Design the front half of a toy robot's right forearm. It carries a toy cannon on its face and helps to hold a fist and an elbow knuckle. Measure from the elbow's axis on the arm's centre line, down and forward of the parting plane.
- Cannon: two bosses with 1.85 mm bores, 3.2 mm outward, 31 and 47 down. Their faces are 17.4 forward. The cannon's tip is 98 down and may be pushed with 10 N.
- Knuckle: neck 11.1 wide, 6 deep, between shoulders 10.9 and 12.7 down.
- Fist: neck 11 wide, 5.5 deep, on the centre line, between shoulders 55.05 and 56.9 down.
- Rear half: 4 mm sockets, 1.4 deep, with 2.5 mm holes behind them, at 23.5 down, 14 outward and 39.5 down, 5.5 inward.
- The elbow's caps and bolts stand up to 13.5 mm out on both sides.
- No fixing may show from the front. No paint. 100,000 a year.

The cannon is the main load. 10 N at its tip acts 51 mm below the lower boss, and over the 16 mm between the bosses that makes 32 N, so the lower fixing sees about 42 N. I bring the shell forward in a flat pad, 10.3 × 25.7 mm, to meet the bosses at 17.4 mm. Two screws pass through it from inside before the halves are closed, so none shows. The pad is cored to the common 1.6 mm wall.

The end wall at the fist and a thin deck at the knuckle drop between the shoulders of the necks through close notches with lead-ins. Above the deck the outer side runs on as an open cuff, clear of the elbow's cap.

Two bosses with 3.8 mm spigots enter the rear half's sockets and take its screws in 1.85 mm pilots. It is injection moulded in yellow ABS; its ribs and plates are shaped to draw forward with the mould.

CAD program (build123d, mm):

```python
"""Right forearm front. The elbow's axis lies at z = 150.5 and the arm's centre line at x = 0; z points up, x inward, and forward is -y."""

from bisect import bisect
from functools import cache
from itertools import accumulate
from math import atan2, copysign, cos, hypot, radians, sin, tan
from typing import NamedTuple
from build123d import *

def box(u0, u1, v0, v1, radius=0):
    return [(u0, v0, radius), (u1, v0, radius), (u1, v1, radius), (u0, v1, radius)]


def both(points):
    """The whole of a symmetric outline from its +x half."""
    return [*points, *((-p[0], *p[1:]) for p in reversed(points) if p[0])]


FRONT = -1
WALL = 1.6
DRAFT, RIB_DRAFT, BOSS_DRAFT = 1, 0.6, 0.55
SEAM, SEAM_WIDTH = 0.4, 0.7
SLIP = 0.1
LEAD_IN = 0.4  # at 45 degrees, on the mouths of bores, seats and slots
DEEP = 36  # beyond every shell's depth
SECTIONS = 20
PILOT_D, CLEAR_D, BOSS_D, WELL_D, WELL_BOSS_D = 1.85, 2.5, 4.6, 4.8, 7.2
SPIGOT_D = 3.8
SPIGOT_H = 1.3
SPIGOT_LEAD = 0.3
SCREW_SEAT = 2.6
KNUCKLE_X = (-5.6, 5.5)
KNUCKLE_NECK = 6
FOREARM_TOP = 139.6
WRIST_HALF, WRIST_WALL, WRIST_FLANGE_T = 5.5, 2.2, 2.4
GUN_ARM = ((93.7, -15.6, 9.8, 12, 12, 3), (101, -17.3, 10.4, 13, 13, 3), (108, -20.3, 13, 14.7, 14.7, 3), (118, -22.3, 13.6, 16.3, 16.3, 3), (130, -22.2, 14.4, 17, 17, 3),
           (138, -20.8, 14.6, 17, 17, 3), (157.5, -18.1, 14.6, 17, 17, 3))
CUFF_CUT = [(-30, 154.5), (-16, 154.5), (-13.3, 149.6, 4), (-6.5, 145.3, 6), (5, 143), (12.2, FOREARM_TOP), (30, FOREARM_TOP), (30, 170), (-30, 170)]
GUN_ARM_RIB, GUN_ARM_RIB_PITCH, GUN_ARM_RIB_H = [(-11.7, 134.8), (-18.5, 133), (-28, 125.6), (-28, 128.8), (-19.3, 135.7), (-11.7, 137.3)], 4.7, 2.7
GUN_ARM_PLATES = (([(3.9, 137.6), (11.5, 134.8), (22, 129.5), (22, 135), (11.5, 139), (3.9, 141.7)], 2.2),
                  ([(3.9, 133.3), (11.5, 130.6), (22, 123), (22, 128.3), (11.5, 134), (3.9, 136.8)], 1.6),
                  (box(-9, 3, 127.3, 138), 0.9),
                  ([(-15.6, 94.5), (-12.6, 94.5), (-12.6, 109.5), (-16.6, 108.7)], 1.2),
                  ([(6.6, 94.5), (9.2, 94.5), (9.8, 101), (10.6, 108.7), (6.6, 109.5)], 1.2))
GUN_ARM_CREASE = [(-11.5, 111.3), (-16.8, 110.6), (-18.6, 108)]
GUN_ARM_VENTS = [[(8, z + 1), (11.3, z - 1)] for z in (115.5, 117.5, 119.5, 121.5)]
GUN_ARM_SCREWS = ((-14, 127, 11.5), (5.5, 111, 10.5))
FIST_X = 0
CANNON_X = -3.2
MOUNT_Y = -17.4
MOUNT_Z = (103.5, 119.5)


def blend(rows, z):
    """The row at height z, on curves that pass through all rows and never overshoot them."""
    z = min(max(z, rows[0][0]), rows[-1][0])
    rates = [[(v - u) / (b[0] - a[0]) for u, v in zip(a, b)] for a, b in zip(rows, rows[1:])]
    slopes = [rates[0], *([2 * p * q / (p + q) if p * q > 0 else 0 for p, q in zip(a, b)] for a, b in zip(rates, rates[1:])), rates[-1]]
    k = max(i for i in range(len(rows) - 1) if rows[i][0] <= z)
    h = rows[k + 1][0] - rows[k][0]
    t = (z - rows[k][0]) / h
    return [(1 + 2 * t) * (1 - t) ** 2 * a + t * (1 - t) ** 2 * h * p + t * t * (3 - 2 * t) * b + t * t * (t - 1) * h * q
            for a, b, p, q in zip(rows[k], rows[k + 1], slopes[k], slopes[k + 1])]


@cache
def hull(rows, side, grow=0, base=0, open_below=False, flush=False):
    """The front or back half of a lofted body, drafted from the plane y = base and offset by grow.
    A row is (z, x0, x1, depth in front, depth behind, fullness: 2 is an ellipse, 5 nearly square). A room (grow < 0) runs on past the plane unless flush."""
    rows = [(z, x0, x1, front if side == FRONT else back, n) for z, x0, x1, front, back, n in rows]
    low, high, past = rows[0][0] - (2 if open_below else grow), rows[-1][0] + grow, 0.3 if grow < 0 and not flush else 0
    reach = [(grow * sin(radians(a)), grow * cos(radians(a))) for a in range(-90, 91, 15)]
    outward, inward = (max, min) if grow > 0 else (min, max)
    fine = []
    for z in (low + (high - low) * k / 120 for k in range(121)):
        near = [(blend(rows, z + dz), out) for dz, out in reach]
        fine.append((z, inward(r[1] - out for r, out in near), outward(r[2] + out for r, out in near), outward(r[3] + out for r, out in near), blend(rows, z)[4]))
    steps = [hypot(b[0] - a[0], max(abs(v - u) for u, v in zip(a[1:4], b[1:4]))) for a, b in zip(fine, fine[1:])]
    run = [0, *accumulate(steps)]
    sections = []
    for i in range(SECTIONS):
        s = run[-1] * i / (SECTIONS - 1)
        k = min(bisect(run, s) - 1, len(steps) - 1)
        z, x0, x1, depth, n = (u + (v - u) * (s - run[k]) / steps[k] for u, v in zip(fine[k], fine[k + 1]))
        full, depth = (8 * 2 ** (-1 / n) - 4) / 3, depth + past
        lean = tan(radians(DRAFT)) * depth * full * min(steps[k] / (fine[1][0] - fine[0][0]), 3)
        tilt = tan(radians(DRAFT)) * (1 - 2 * i / (SECTIONS - 1)) ** 5
        mid, half = (x0 + x1) / 2, (x1 - x0) / 2
        poles = [(half, 0), (half - lean, full * depth), (full * (half - lean), depth)]
        poles += [(-x, d) for x, d in reversed(poles)]
        sections.append(Edge.make_bspline([(mid + x, base + side * (d - past), z + tilt * d) for x, d in poles], [0, 0, 0, 0, 0.5, 0.5, 1, 1, 1, 1], 3))
    skin = Shell.make_loft([Wire([s]) for s in sections]).face()
    rims = skin.edges().sort_by(lambda e: side * (e @ 0.5).Y)
    ends = [Edge.make_line(e @ 0, e @ 1) for e in rims[2:]]
    return Solid(Shell([skin, Face(Wire([*rims[:2], *ends])), *(Face(Wire([e, line])) for e, line in zip(rims[2:], ends))])).fix()


def outline(points, grow=0):
    """A closed wire in the XY plane through corners (u, v) or (u, v, radius), offset outward by grow."""
    corners = [Vector(*p[:2]) for p in points]
    turn = copysign(1, sum(a.cross(b).Z for a, b in zip(corners, corners[1:] + corners[:1])))
    bends = []
    for k, (point, corner) in enumerate(zip(points, corners)):
        come, go = (corner - corners[k - 1]).normalized(), (corners[(k + 1) % len(corners)] - corner).normalized()
        bend = atan2(come.cross(go).Z, come.dot(go))
        out = Vector(come.Y + go.Y, -come.X - go.X).normalized() * turn
        corner = corner + out * (grow / cos(bend / 2))
        radius = max(point[2] + grow * copysign(1, bend * turn), 0.05) if len(point) > 2 and point[2] else 0
        cut = radius * tan(abs(bend) / 2)
        bends.append((corner - come * cut, corner - out * (radius * (1 / cos(bend / 2) - 1) * copysign(1, bend * turn)), corner + go * cut, radius))
    edges = []
    for (start, mid, end, radius), following in zip(bends, bends[1:] + bends[:1]):
        edges += [Edge.make_three_point_arc(start, mid, end)] if radius else []
        edges.append(Edge.make_line(end, following[0]))
    return Wire(edges)


def level(axis, at):
    return {"x": Plane.YZ.offset(at), "y": Plane.XZ.offset(-at), "z": Plane.XY.offset(at)}[axis]


def prism(points, start, end, grow=0, draft=RIB_DRAFT, axis="y"):
    """An outline drawn along the axis from start to end; it tapers by draft, or flares if that is negative."""
    taper = abs(end - start) * tan(radians(draft))
    return Solid.make_loft([level(axis, start) * outline(points, grow), level(axis, end) * outline(points, grow - taper)], ruled=True)


def post(u, v, d, start, end, draft=RIB_DRAFT, axis="y"):
    """A round boss or core pin, d across at start."""
    foot, length = level(axis, start), abs(end - start)
    way = (level(axis, end).origin - foot.origin).normalized()
    foot = Plane(foot.from_local_coords((u, v)), x_dir=foot.x_dir * 0.6 + foot.y_dir * 0.8, z_dir=way)
    return Solid.make_cone(d / 2, d / 2 - length * tan(radians(draft)), length, foot) if draft else Solid.make_cylinder(d / 2, length, foot)


def pilot(u, v, start, end, axis="y"):
    return post(u, v, PILOT_D, start, end, BOSS_DRAFT, axis)


def funnel(u, v, d, mouth, way, axis="y", lead=LEAD_IN):
    """The lead-in of a bore, d across, that runs from its mouth toward way."""
    return post(u, v, d + 2 * (lead + SLIP), mouth - way * SLIP, mouth + way * (lead + SLIP), 45, axis)


def flare(points, side):
    """The lead-in of a seat or slot that opens at the parting."""
    return prism(points, -side * SLIP, side * (LEAD_IN + SLIP), LEAD_IN + SLIP, 45)


def plate(rows, side, points, height, base=0):
    """A raised plate that follows a lofted surface."""
    return hull(rows, side, height, base) & prism(points, base - side, base + side * DEEP)


def groove(rows, side, points, depth=SEAM, base=0):
    """The cutter for a seam or recess of even depth in a lofted surface."""
    return prism(points, base - side * 0.2, base + side * DEEP, draft=-RIB_DRAFT * (depth > SEAM)) - hull(rows, side, -depth, base)


def seam(line, width=SEAM_WIDTH):
    """The outline of a narrow strip along a line."""
    path = [Vector(*p) for p in line]
    ways = [(b - a).normalized() for a, b in zip(path, path[1:])]
    across = [Vector(-(a + b).Y, (a + b).X).normalized() * (width / 2) for a, b in zip(ways[:1] + ways, ways + ways[-1:])]
    return [tuple(p + n)[:2] for p, n in zip(path, across)] + [tuple(p - n)[:2] for p, n in zip(path, across)][::-1]


class Form(NamedTuple):
    """A half shell: the outside that the cavity forms, the inside that the core takes out of it, and what stands past the parting."""
    outside: Part
    inside: Part
    proud: tuple = ()


def spigot(x, z, base):
    """Its pointed end finds the socket, and the cone at its root seats in the socket's mouth."""
    with BuildPart() as pin:
        add([post(x, z, SPIGOT_D, base, base + SPIGOT_H, 0), post(x, z, BOSS_D, base, base + 2 * SPIGOT_LEAD, 45)])
        chamfer(pin.edges().sort_by(Axis.Y)[-1], SPIGOT_LEAD)
        add(pilot(x, z, base + 2, base - 1), mode=Mode.SUBTRACT)
    return pin.solid()


def screwed(outside, inside, side, screws, base=0):
    """Adds screw bosses: in front with a pilot hole and a spigot, behind with a socket and a well for the head. screws: (x, z, depth of the pilot)."""
    with BuildPart() as room:
        add(inside)
        add([post(x, z, BOSS_D if side == FRONT else WELL_BOSS_D, base - side, base + side * DEEP, -BOSS_DRAFT) for x, z, _ in screws], mode=Mode.SUBTRACT)
        if side == FRONT:
            add([pilot(x, z, base + 2, base - deep) for x, z, deep in screws])
        else:
            add([post(x, z, SPIGOT_D + 2 * SLIP, base - 2, base + SPIGOT_H + SLIP, 0) for x, z, _ in screws])
            add([funnel(x, z, SPIGOT_D + 2 * SLIP, base, side, lead=SPIGOT_LEAD) for x, z, _ in screws])
            add([post(x, z, CLEAR_D, base, base + SCREW_SEAT + 0.5, 0) for x, z, _ in screws])
    if side == FRONT:
        return Form(outside, room.part, tuple(spigot(x, z, base) for x, z, _ in screws))
    with BuildPart() as skin:
        add(outside)
        add([post(x, z, WELL_D, base + SCREW_SEAT, base + DEEP, -BOSS_DRAFT) for x, z, _ in screws], mode=Mode.SUBTRACT)
    return Form(skin.part, room.part)


def knuckle_seat(side):
    notch = box(KNUCKLE_X[0] - SLIP, KNUCKLE_X[1] + SLIP, FOREARM_TOP - 3, FOREARM_TOP + 1)
    return prism(notch, -side, side * (KNUCKLE_NECK + SLIP), draft=0) + flare(notch, side)


def wrist(x, z, side):
    """The flanged neck of a hand, which the forearm's end wall at height z closes round: its outside, its core, and the notch for it."""
    low, high, wide = z + WALL + 0.15, z + WALL + 0.15 + WRIST_FLANGE_T, WRIST_HALF + WALL
    notch = box(x - WRIST_HALF - SLIP, x + WRIST_HALF + SLIP, z - 1, z + 3)
    with BuildPart() as neck:
        add(prism([(x + u, v) for u, v in both([(WRIST_HALF, z - 1), (WRIST_HALF, low), (wide, low), (wide, high)])], 0, side * WRIST_HALF))
        add(prism(box(x - WRIST_HALF, x + WRIST_HALF, low, high), 0, side * wide))
    return (neck.part, prism(box(x - WRIST_HALF + WRIST_WALL, x + WRIST_HALF - WRIST_WALL, z - 3, high + 1), -side, side * (WRIST_HALF - WRIST_WALL)),
            prism(notch, -side, side * (WRIST_HALF + SLIP)) + flare(notch, side))


@cache
def gun_arm(side):
    mount = box(CANNON_X - 5.3, CANNON_X + 5.3, MOUNT_Z[0] - 5, MOUNT_Z[1] + 5, 3)
    with BuildPart() as outside:
        add(hull(GUN_ARM, side))
        add([plate(GUN_ARM, side, [(x, z - k * GUN_ARM_RIB_PITCH) for x, z in GUN_ARM_RIB], GUN_ARM_RIB_H) for k in range(3)])
        for points, height in GUN_ARM_PLATES:
            add(plate(GUN_ARM, side, points, height))
        add(groove(GUN_ARM, side, seam(GUN_ARM_CREASE)), mode=Mode.SUBTRACT)
        add(prism(CUFF_CUT, -side * 0.1, side * DEEP, draft=-RIB_DRAFT), mode=Mode.SUBTRACT)
        if side == FRONT:
            add([groove(GUN_ARM, side, seam(line, 0.8)) for line in GUN_ARM_VENTS], mode=Mode.SUBTRACT)
            add(prism(mount, -8, MOUNT_Y, draft=DRAFT))
    with BuildPart() as inside:
        add(hull(GUN_ARM, side, -WALL))
        add(prism(box(-DEEP, DEEP, FOREARM_TOP - WALL + 0.1, FOREARM_TOP - 0.2), -side, side * DEEP, draft=-RIB_DRAFT), mode=Mode.SUBTRACT)  # the deck inside the cuff
        add([knuckle_seat(side), wrist(FIST_X, GUN_ARM[0][0], side)[2]])
        if side == FRONT:
            add(prism(mount, -8, MOUNT_Y + WALL, -WALL, DRAFT))
            add([post(CANNON_X, z, CLEAR_D, MOUNT_Y + 3, MOUNT_Y - 1, 0) for z in MOUNT_Z])
    return screwed(outside.part, inside.part, side, GUN_ARM_SCREWS)


form = gun_arm(FRONT)

with BuildPart() as piece:
    add(form.outside)
    add(form.inside, mode=Mode.SUBTRACT)
    if form.proud:
        add(form.proud)

result = piece.part
```
